Two parallel plungers must never be drawn back together, and this loose part between them prevents it. It moves crosswise in a covered, greased slot 6 mm wide, 6 mm deep and 20 mm long; measured from the slot's middle, the plungers' inner flanks stand at ±10.035 mm, give or take 0.035 mm of side play, and each has a notch 2 mm deep, with a 2.2 mm floor, 45° ramps and 1.6 mm floor radii, that lines up with the slot only when its plunger is fully out. A locked plunger pulls with up to 100 N and may creep no more than 0.5 mm, yet when both are out, either one must be able to push the part aside; 2,000 a year.

Its length does the locking. Flank to flank is 20.07 mm, and one notch adds 2 mm, so 22.07 mm is available. I make it 21.9 mm: one end is always in a notch, and it still moves freely when both plungers lean inward.

The ends have 45° flanks to match the notches. With friction on ramp and slot wall they slide aside up to a coefficient of √2 − 1 = 0.41, so a greased contact cannot jam. The nose is 2 mm wide against the 2.2 mm floor. That 0.1 mm a side, 0.17 mm of end play and 0.05 mm in the slot give 0.32 mm of creep, or 0.39 mm when both plungers lean outward. The corners have the notch's 1.6 mm radius.

A 100 N pull presses the other end on a plain flank with about the same force, some 25 MPa on the narrow flat. The contact repeats every cycle, so I mill it from 16MnCr5, case-harden it and grind sides, noses and ramps. The 5.9 mm square section leaves 0.1 mm in the slot.

The model, in FreeCAD:

```python
"""Lock slider."""

import FreeCAD as App
import Part
from FreeCAD import Vector

lock_pocket = 6
notch_r = 1.6
slider_l, slider_w, slider_nose = 21.9, lock_pocket - 0.1, 2


def slider_outline(z):
    """The slider from above: a 45 degree nose at each end."""
    x, y = slider_l / 2, slider_w / 2
    nose_y = slider_nose / 2
    nose_x = x - (y - nose_y)
    points = [
        Vector(x, -nose_y, z),
        Vector(x, nose_y, z),
        Vector(nose_x, y, z),
        Vector(-nose_x, y, z),
        Vector(-x, nose_y, z),
        Vector(-x, -nose_y, z),
        Vector(-nose_x, -y, z),
        Vector(nose_x, -y, z),
    ]
    return Part.Face(Part.makePolygon(points + points[:1]))


slider = slider_outline(-slider_w / 2).extrude(Vector(0, 0, slider_w))
upright_edges = [e for e in slider.Edges if e.BoundBox.ZLength > slider_w / 2]
slider = slider.makeFillet(notch_r, upright_edges)

result = slider
Part.show(result)
```
